This axle carries a waste bin on two free-turning wheels. All positions are from its middle, alike on both sides. The bin's outer yokes end at 137 mm and have 22.7 mm bores. Each wheel's load acts at 200 mm; its plastic hub has a blind bore, 21.7 mm across at the bottom, 218.5 mm out, widening to 22.4 mm at 180.5 mm, and 22.7 mm or more from there inward to 138 mm. In each hub a sprung 6 mm pin, centred at 195 mm, points at the axis: it rests with its tip at radius 8.2 mm, can lift to 11.7 mm, and must catch the axle when the wheel is pushed on. At worst a foot puts 750 N on the middle 104 mm while the bin puts 490 N on the outer yokes. It stands outdoors for ten years; 100,000 a year.

The worst bending is at the middle: 375 N × 174 mm + 245 N × 65 mm = 81 N·m. A 22.2 mm bar of S235 steel takes that at 75 MPa, a third of yield, and passes the yokes as drawn.

Both ends are turned to 21.5 mm over 38 mm, which gives the hubs a true running surface. A ring groove, 7 mm wide and 16 mm across, lets the 6 mm pin drop in 2.55 mm deep; its square flanks keep the wheel on. The groove would break through a thin tube, so the bar is solid.

The last 7 mm taper to 14 mm. That end is smaller than the circle of the pin's tip, so the bevel lifts the pin as the wheel goes on. At 430 mm long, the axle stops 3.5 mm short of each hub's bottom. Zinc plating follows turning, so the cut faces are covered too.

CAD program (CadQuery, mm):

```python
"""Axle."""

import cadquery as cq

AXLE_D, JOURNAL_L = 21.5, 38
AXLE_BAR = 22.225
AXLE_L = 430
GROOVE_D, GROOVE_W, BEVEL_D, BEVEL_L = 16, 7, 14, 7
TRACK = 400
LOCK_Z = -5
GROOVE_X = TRACK / 2 + LOCK_Z

end, r, flank = AXLE_L / 2, AXLE_D / 2, GROOVE_W / 2
half = [(AXLE_BAR / 2, end - JOURNAL_L - 1), (r, end - JOURNAL_L), (r, GROOVE_X - flank), (GROOVE_D / 2, GROOVE_X - flank), (GROOVE_D / 2, GROOVE_X + flank),
        (r, GROOVE_X + flank), (r, end - BEVEL_L), (BEVEL_D / 2, end), (0, end)]
axle = (
    cq.Workplane("XZ")
    .polyline([(x, -z) for x, z in half[::-1]] + half)
    .close()
    .revolve(360, (0, 0, 0), (0, 1, 0))
)

result = axle
```
